A splash-proof servo's middle body carries electrics below and gears above, and must pass a 41 x 20.5 mm tray opening. From the servo's underside centre, x toward the motor, covers meet it at z 3.2 and 24, drawn together by 2 mm screws at x ±17.9, y ±7.9, with a 0.55 x 0.8 mm seal ring at each seam. The motor (17 mm across, face at z 21.2, 6 mm boss, 1.6 mm locating hole at y 6) stands at x 9.95; its pinion, 3.5 mm across, reaches z 23.85. Fixed 1.5 mm gear pins stand at x 1.1 and 10.2; the second's gear rests at z 28. Gear 1, 15.4 mm across, turns on the first at z 22.5 to 23.5. An output gear with a 6 mm bush starts at z 25.5, x -10, over an 11 mm square potentiometer with a 3 mm shaft, held by a 2 mm screw at x -2.4, y 3.5. A 0.8 mm circuit board, with 1.1 mm notches at x -12, y ±7.35, has its upper face at z 4. The lead leaves by a rubber grommet, which needs a notch 7.6 mm wide and 4.2 mm high at the lower seam, in the end wall away from the motor. Tooth forces reach 102 N; 200,000 are needed yearly.

One body must align motor, pins and output, so they all build on a single 1 mm deck. PA6-GF30 is stiff enough for the tooth forces, and moulding forms all the seats at once.

- The second pin stands only 0.25 mm from the motor's axis and can't reach the deck. A hood over the pinion carries it in a 3.6 mm post. Hood and post are cut back to clear gear 1, and the pinion meets gear 1 through a window.
- The motor's boss sits in a 6.05 mm seat, and a 1.5 mm peg sets its angle.
- The output turns on a 5.94 mm journal, braced by three gussets and bored for the potentiometer's shaft. Its 0.06 mm of play leaves room for damp nylon to swell.
- Pin holes are 1.485 and 1.495 mm. The thin post gets the lighter press.
- Screw channels lie in the corners, outside an octagonal lip and the upper ring's groove, so the screws need no seals.

The part in CadQuery (millimetres):

```python
"""Middle case."""

import math
import cadquery as cq

CASE_L = 40
CASE_W = 20
CORNER_R, EDGE_R = 1, 0.2
LOW_SEAM_Z, SEAM_Z = 3.2, 24
DRAFT = 0.55  # degrees
SLOPE = math.tan(math.radians(DRAFT))
WALL = 1
CORNER_CUT = 6  # rooms, lips and seals pass inside the screws as an octagon
OCTAGON_R = 2.4
LEAD_IN, PIN_LEAD_IN = 0.3, 0.15
EASE = 0.1  # taper of short cored walls, and room beside what doesn't locate
INSIDE_R = 0.4  # inside corners of the mouldings
SEAT_PLAY = 0.05  # a side, round the motor and the potentiometer; on the diameter, round their boss and collar
GROOVE_INSET = 0.4
GROOVE_DEPTH = 0.6
LIP_INSET, LIP_T, LIP_H = 1.1, 0.8, 0.7
SCREW_X, SCREW_Y = 17.9, 7.9
SCREW_D = 2
PILOT_D = 1.6
CHANNEL_WALL, CHANNEL_FLOOR, CHANNEL_R = 0.85, 1.2, 0.6
FINE = (20, 0.95, 1.25)
WHEEL_1 = (0.3, 50, -0.35, FINE)
OUTPUT_X = -10
MIDDLE_X = OUTPUT_X + 11.1
END_X = MIDDLE_X + 9.1
MOTOR_X = MIDDLE_X + 8.85
FACE_1 = 1
FACE_2 = 1.2
END_FLOAT = 0.1
GEAR_GAP = 0.4  # between wheels, of which float and rocking take 0.35 at most
RUN_GAP = 0.25  # between a wheel and the case
DECK_Z, DECK_T, PAD_H = 22.2, 1, 0.2
DECK_UNDER_Z = DECK_Z - DECK_T
GEAR_1_Z = DECK_Z + PAD_H + END_FLOAT
GEAR_2_Z = GEAR_1_Z + FACE_1 + GEAR_GAP
OUTPUT_Z = GEAR_2_Z + FACE_2 + GEAR_GAP
PIN_D = 1.5
PIN_PRESS = 0.015
END_PIN_PRESS = 0.005  # light, since its post is thin where it is cut back for gear 1; the m6 pin adds its own oversize
PIN_BOSS_D, MIDDLE_PIN_Z, END_PIN_Z = 3.6, DECK_UNDER_Z, 25.4
HOOD_D, HOOD_FOOT_D, HOOD_Z, POST_Z = 6.1, 8.4, 25.4, 28
PINION_ROOM_D, PINION_ROOM_Z, PINION_ROOM_TAPER = 4.3, 24.4, 0.12
SHAFT_BORE = 6
JOURNAL_L, GUSSET_T = 2, 1.3
JOURNAL_PLAY = 0.06  # as moulded; the deck's nylon journal swells in its bush with damp and warmth
BUSH_D = 9
MOTOR_D = 17
MOTOR_Z = DECK_UNDER_Z
MOTOR_BOSS_D = 6
MOTOR_KEY_D, MOTOR_KEY_DEPTH, MOTOR_KEY_Y = 1.6, 1, 6  # the hole in its face
CRADLE_Z, CRADLE_T, CRADLE_ANGLE, INNER_RIB_T = 13, 1.15, 52, 0.9
POT_W, POT_H, POT_COLLAR_D, POT_COLLAR_H, POT_FRAME_H = 11, 5.5, 4.2, 1.2, 2.5
POT_SHAFT_D = 3
POT_EAR = (7.6, 3.5)
POT_EAR_T = 0.8
POT_Z = DECK_UNDER_Z - POT_H
POT_SCREW_AT = (OUTPUT_X + POT_EAR[0], POT_EAR[1])
BOARD_T = 0.8
BOARD_Z = 4
LEDGE_PITCH, LEDGE_Y, LEDGE_T = 12, 6.3, 1.3
PEG_D, PEG_Y = 0.9, 7.35
PEG_PLACES = [(-LEDGE_PITCH, j * PEG_Y) for j in (-1, 1)]
OUTLET_W = 7.6
OUTLET_H = 4.2
OUTLET_TAPER = 4


def level(z, x=0):
    return cq.Workplane("XY", origin=(x, 0, z))


def polar(r, angle):
    return r * math.cos(angle), r * math.sin(angle)


def tip_r(toothing):
    module, teeth, shift, (_, addendum, _) = toothing
    return module * (teeth / 2 + addendum + shift)


def polygon(points):
    return cq.Sketch().face(cq.Wire.makePolygon([cq.Vector(*point) for point in points], close=True))


def turned(points, x=0, y=0):
    """Points (radius, z), or (radius, z, fillet), revolved about the upright at x, y."""
    section = polygon([point[:2] for point in points])
    for r, z, radius in (point for point in points if len(point) == 3):
        section = section.reset().vertices(cq.selectors.NearestToPointSelector((r, z, 0))).fillet(radius)
    return cq.Workplane("XZ", origin=(x, y, 0)).placeSketch(section.reset()).revolve(360, (0, 0), (0, 1))


def blind_hole(d, mouth_z, floor_z, x=0, y=0, lead_in=PIN_LEAD_IN, slope=0):
    """Hole with a chamfered mouth."""
    way, r = math.copysign(1, floor_z - mouth_z), d / 2
    wide = r + slope * abs(floor_z - mouth_z)
    return turned([(0, mouth_z), (wide + lead_in, mouth_z), (wide, mouth_z + way * lead_in), (r, floor_z), (0, floor_z)], x, y)


def octagon(inset):
    """The case's outline with its corners cut off, drawn in by inset."""
    x, y, cut = CASE_L / 2 - inset, CASE_W / 2 - inset, CORNER_CUT - inset * (2 - math.sqrt(2))
    points = [(x, y - cut), (x - cut, y), (cut - x, y), (-x, y - cut), (-x, cut - y), (cut - x, -y), (x - cut, -y), (x, cut - y)]
    return polygon(points).vertices().fillet(OCTAGON_R - inset).reset()


def pinion_room():
    """The seat of the motor's boss and the room in the hood; it opens as a window toward gear 1."""
    seat, r, step = (MOTOR_BOSS_D + SEAT_PLAY) / 2, PINION_ROOM_D / 2, DECK_Z + PAD_H
    return turned([(0, MOTOR_Z), (seat + LEAD_IN, MOTOR_Z), (seat, MOTOR_Z + LEAD_IN), (seat, step), (r, step), (r - PINION_ROOM_TAPER, PINION_ROOM_Z), (0, PINION_ROOM_Z)], MOTOR_X)


def peg(d, root_z, length, x, y):
    """A peg that points down, with its lead-in."""
    r, tip_z = d / 2, root_z - length
    return turned([(0, root_z), (r, root_z), (r, tip_z + LEAD_IN), (r - PIN_LEAD_IN, tip_z), (0, tip_z)], x, y)


def outlet():
    """The grommet's notch. It widens toward the seam, which leads the neck in."""
    top, low = LOW_SEAM_Z + OUTLET_H, OUTLET_W / 2
    high = low - OUTLET_H * math.tan(math.radians(OUTLET_TAPER))
    return (
        cq.Workplane("YZ", origin=(-CASE_L / 2, 0, 0))
        .polyline([(-low, LOW_SEAM_Z), (low, LOW_SEAM_Z), (high, top), (-high, top)])
        .close()
        .extrude(2 * WALL)
        .edges("|X and >Z")
        .fillet(INSIDE_R)
    )


end, side = CASE_L / 2, CASE_W / 2
middle = (
    level(SEAM_Z)
    .placeSketch(cq.Sketch().rect(CASE_L, CASE_W).vertices().fillet(CORNER_R).reset())
    .extrude(LOW_SEAM_Z - SEAM_Z, taper=DRAFT)
)

# ring groove, lip and deck
groove = level(SEAM_Z).placeSketch(octagon(GROOVE_INSET)).extrude(-GROOVE_DEPTH)
lip = (
    level(SEAM_Z - GROOVE_DEPTH)
    .placeSketch(octagon(LIP_INSET))
    .extrude(GROOVE_DEPTH + LIP_H)
    .faces(">Z")
    .edges()
    .chamfer(LEAD_IN)
)
tray = (
    level(DECK_Z)
    .placeSketch(octagon(LIP_INSET + LIP_T))
    .extrude(SEAM_Z + LIP_H - DECK_Z)
    .faces("<Z")
    .edges()
    .fillet(INSIDE_R)
)
middle = middle.cut(groove).union(lip).cut(tray)

# room for motor, potentiometer and board
seat = MOTOR_D / 2 + SEAT_PLAY
room = level(LOW_SEAM_Z).placeSketch(octagon(WALL)).extrude(DECK_UNDER_Z - LOW_SEAM_Z, taper=DRAFT)
# ledges for the board
ledges = (
    level(DECK_UNDER_Z)
    .pushPoints([(x, j * (LEDGE_Y + side - WALL / 2) / 2) for x in (-LEDGE_PITCH, 0) for j in (-1, 1)])
    .rect(LEDGE_T, side - WALL / 2 - LEDGE_Y)
    .extrude(BOARD_Z - DECK_UNDER_Z, taper=DRAFT)
)
# two ribs that key the potentiometer, and the boss of its screw
ribs = (
    level(DECK_UNDER_Z)
    .pushPoints([(OUTPUT_X + i * (POT_W / 2 + SEAT_PLAY + INNER_RIB_T / 2), 0) for i in (-1, 1)])
    .rect(INNER_RIB_T, CASE_W)
    .extrude(-POT_FRAME_H)
)
boss = cq.Solid.makeCone(SCREW_D - EASE, SCREW_D, POT_H - POT_EAR_T, cq.Vector(*POT_SCREW_AT, POT_Z + POT_EAR_T))
# the motor's cradle, which also floors the middle pin's hole
outer, angle = seat + CRADLE_T, math.radians(180 - CRADLE_ANGLE)
cradle = (
    level(DECK_UNDER_Z, MOTOR_X)
    .moveTo(*polar(seat, angle))
    .lineTo(*polar(outer, angle))
    .threePointArc((-outer, 0), polar(outer, -angle))
    .lineTo(*polar(seat, -angle))
    .threePointArc((-seat, 0), polar(seat, angle))
    .close()
    .extrude(CRADLE_Z - DECK_UNDER_Z, taper=DRAFT)
)
# all of them are blended into deck and walls
room = (
    room.cut(ledges)
    .cut(ribs)
    .cut(boss)
    .cut(cradle)
    .edges()
    .filter(lambda e: e.BoundingBox().zmax > DECK_UNDER_Z - EASE)
    .fillet(INSIDE_R)
)
middle = middle.cut(room)

# three-cornered screw channels, each with a round guide at its foot
leg = CORNER_CUT - 2 * CHANNEL_WALL
a, b = end - CHANNEL_WALL, side - CHANNEL_WALL
channels = (
    level(SEAM_Z)
    .placeSketch(polygon([(a, b), (a - leg, b), (a, b - leg)]).vertices().fillet(CHANNEL_R).reset())
    .extrude(LOW_SEAM_Z + CHANNEL_FLOOR - SEAM_Z, taper=DRAFT)
    .union(blind_hole(SCREW_D + EASE, LOW_SEAM_Z, LOW_SEAM_Z + CHANNEL_FLOOR, SCREW_X, SCREW_Y))
    .mirror("YZ", union=True)
    .mirror("XZ", union=True)
)
middle = middle.cut(channels)

# notch for the grommet
middle = middle.cut(outlet())

# pegs for the board, on two of the ledges
for x, y in PEG_PLACES:
    middle = middle.union(peg(PEG_D, BOARD_Z, BOARD_T, x, y))

# three low ribs on the walls that hold the motor in its cradle, and its peg
motor_ribs = (
    level(DECK_UNDER_Z, MOTOR_X)
    .polarArray(seat + WALL / 2, -90, 180, 3)
    .rect(WALL, CRADLE_T)
    .extrude(CRADLE_Z - DECK_UNDER_Z, taper=DRAFT)
)
middle = middle.union(motor_ribs).union(peg(MOTOR_KEY_D - EASE, MOTOR_Z, MOTOR_KEY_DEPTH - 2 * EASE, MOTOR_X, MOTOR_KEY_Y))

# hood over the pinion, which carries the end pin and is cut back for gear 1
post, hood, foot, foot_z, swept = PIN_BOSS_D / 2, HOOD_D / 2, HOOD_FOOT_D / 2, GEAR_2_Z - GEAR_GAP, tip_r(WHEEL_1) + 2 * EASE
pinion_hood = turned(
    [
        (0, DECK_Z),
        (foot, DECK_Z),
        (foot - EASE, foot_z, INSIDE_R),
        (hood, foot_z, EDGE_R),
        (hood - EASE, HOOD_Z, INSIDE_R),
        (post + EASE, HOOD_Z, INSIDE_R),
        (post, POST_Z),
        (0, POST_Z),
    ],
    END_X,
).cut(cq.Solid.makeCone(swept, swept + (POST_Z - DECK_Z) * SLOPE, POST_Z - DECK_Z, cq.Vector(MIDDLE_X, 0, DECK_Z)))
middle = middle.union(pinion_hood).cut(pinion_room())
middle = middle.union(level(DECK_Z, MIDDLE_X).circle(PIN_BOSS_D / 2).extrude(PAD_H))
for x, press, mouth, floor in ((MIDDLE_X, PIN_PRESS, DECK_Z + PAD_H, MIDDLE_PIN_Z), (END_X, END_PIN_PRESS, POST_Z, END_PIN_Z)):
    middle = middle.cut(blind_hole(PIN_D - press, mouth, floor, x, lead_in=EASE))

# the cradle's blend is cut away under the middle pin's hole, where it would end in a feather edge
middle = middle.cut(
    level(DECK_UNDER_Z, MIDDLE_X)
    .circle(PIN_D / 2 + EASE)
    .extrude(-INSIDE_R)
    .intersect(level(DECK_UNDER_Z, MOTOR_X).circle(seat).extrude(-INSIDE_R))
)

# journal of the output, braced to the lip by three gussets and bored for the potentiometer
r, reach, step, crown = (SHAFT_BORE - JOURNAL_PLAY) / 2, side - LIP_INSET - LIP_T / 2, OUTPUT_Z - RUN_GAP, OUTPUT_Z + JOURNAL_L - END_FLOAT
gussets = (
    level(DECK_Z, OUTPUT_X)
    .rect(GUSSET_T, CASE_W)
    .extrude(step - DECK_Z, taper=DRAFT)
    .union(level(DECK_Z, OUTPUT_X - side / 2).rect(side, GUSSET_T).extrude(step - DECK_Z, taper=DRAFT))
    .intersect(turned([(0, DECK_Z), (reach, DECK_Z), (reach, SEAM_Z + LIP_H - LEAD_IN), (BUSH_D / 2, step), (0, step)], OUTPUT_X))
)
journal = turned([(0, DECK_Z), (r + EASE, DECK_Z), (r, step), (r, crown - LEAD_IN), (r - LEAD_IN, crown), (0, crown)], OUTPUT_X)
collar, bore, collar_z = (POT_COLLAR_D + SEAT_PLAY) / 2, POT_SHAFT_D / 2 + 2 * EASE, DECK_UNDER_Z + POT_COLLAR_H + EASE
pot_bore = turned(
    [
        (0, DECK_UNDER_Z),
        (collar + LEAD_IN, DECK_UNDER_Z),
        (collar, DECK_UNDER_Z + LEAD_IN),
        (collar, collar_z),
        (bore + EASE, collar_z + LEAD_IN),
        (bore, crown),
        (0, crown),
    ],
    OUTPUT_X,
)
middle = middle.union(gussets).union(journal).cut(pot_bore)

# pilot hole of the potentiometer's screw
middle = middle.cut(blind_hole(PILOT_D, POT_Z + POT_EAR_T, DECK_UNDER_Z + EASE, *POT_SCREW_AT, LEAD_IN, SLOPE))

result = middle
```
